A link is wanted inside a 24 kV gas tank, from a cable bushing at the front to the switch contact of the rearmost phase.

Origin at the centre of the bushing stem's end face; y to the rear, z up.
- Stem: 25 mm across, tapped M8 along y.
- Contact: flat, 26 wide, with its front face at y = 172. Its M8 hole is at z = 154, straight behind and above the stem.
- Contacts of the other two phases hang over the route at y = 12 to 20 and y = 92 to 100, with their lower edges at z = 141. Keep at least 40 mm below them.
- 630 A continuous, 20 kA for 1 s, 125 kV impulse. Heat leaves only by gas and radiation.
- Sharp edges would start discharges.
- 3,600 a year.

The route has to pass under two other phases, so the link rises only 68 mm, runs 160 mm to the rear and then rises to the contact. The top of its level run is at z = 74, which leaves 67 mm to the contacts above.

I bend it from copper bar, 25 by 12 mm with edges of 4 mm radius. The section is about 286 mm², so 630 A make 2.2 A/mm². Over some 290 mm of length that is about 18 µΩ and 7 W. Both bends go the easy way, over the 12 mm thickness, at 25 mm radius on the centre line.

Both ends lie flat across y, each with a 9 mm hole. They are rounded in outline and on their edges, so no square corner stands in the field.

The joint faces are silvered. The rest is varnished, because bare copper radiates little heat.

The model, in CadQuery:

```python
"""Rear link. The origin is at mid-thickness of the bar, 6 mm behind the stem's end face."""

import cadquery as cq

CLEAR = {3: 3.2, 4: 4.5, 5: 5.5, 6: 6.6, 8: 9}
SHAFT_Z = 916
PHASE = 80
LUG_DROP = 122
BUSHING_Z = 640
LINK_W = 25
LINK_T = 12
LINK_EDGE = 4
LINK_BEND = 25
LINK_KNEE = 68
LINK_RISE = SHAFT_Z - LUG_DROP - BUSHING_Z

reach = 2 * PHASE
r, half = LINK_W / 2, LINK_T / 2

middle = (
    cq.Workplane("YZ")
    .moveTo(0, 0)
    .lineTo(0, LINK_KNEE - LINK_BEND)
    .tangentArcPoint((LINK_BEND, LINK_BEND))
    .lineTo(reach - LINK_BEND, LINK_KNEE)
    .tangentArcPoint((LINK_BEND, LINK_BEND))
    .lineTo(reach, LINK_RISE)
)
section = cq.Sketch().rect(LINK_W, LINK_T).vertices().fillet(LINK_EDGE)
link = cq.Workplane("XY").placeSketch(section).sweep(middle)

for hole, turn in (((0, 0, 0), 1), ((0, reach, LINK_RISE), -1)):
    end = (
        cq.Workplane("XY", origin=hole)
        .moveTo(0, -half)
        .lineTo(r - LINK_EDGE, -half)
        .tangentArcPoint((LINK_EDGE, LINK_EDGE))
        .lineTo(r, half - LINK_EDGE)
        .tangentArcPoint((-LINK_EDGE, LINK_EDGE))
        .lineTo(0, half)
        .close()
        .revolve(180, (0, 0, 0), (0, turn, 0))
    )
    bore = (
        cq.Workplane("XZ", origin=(hole[0], hole[1] + half, hole[2]))
        .circle(CLEAR[8] / 2)
        .extrude(LINK_T)
    )
    link = link.union(end).cut(bore)

result = link
```
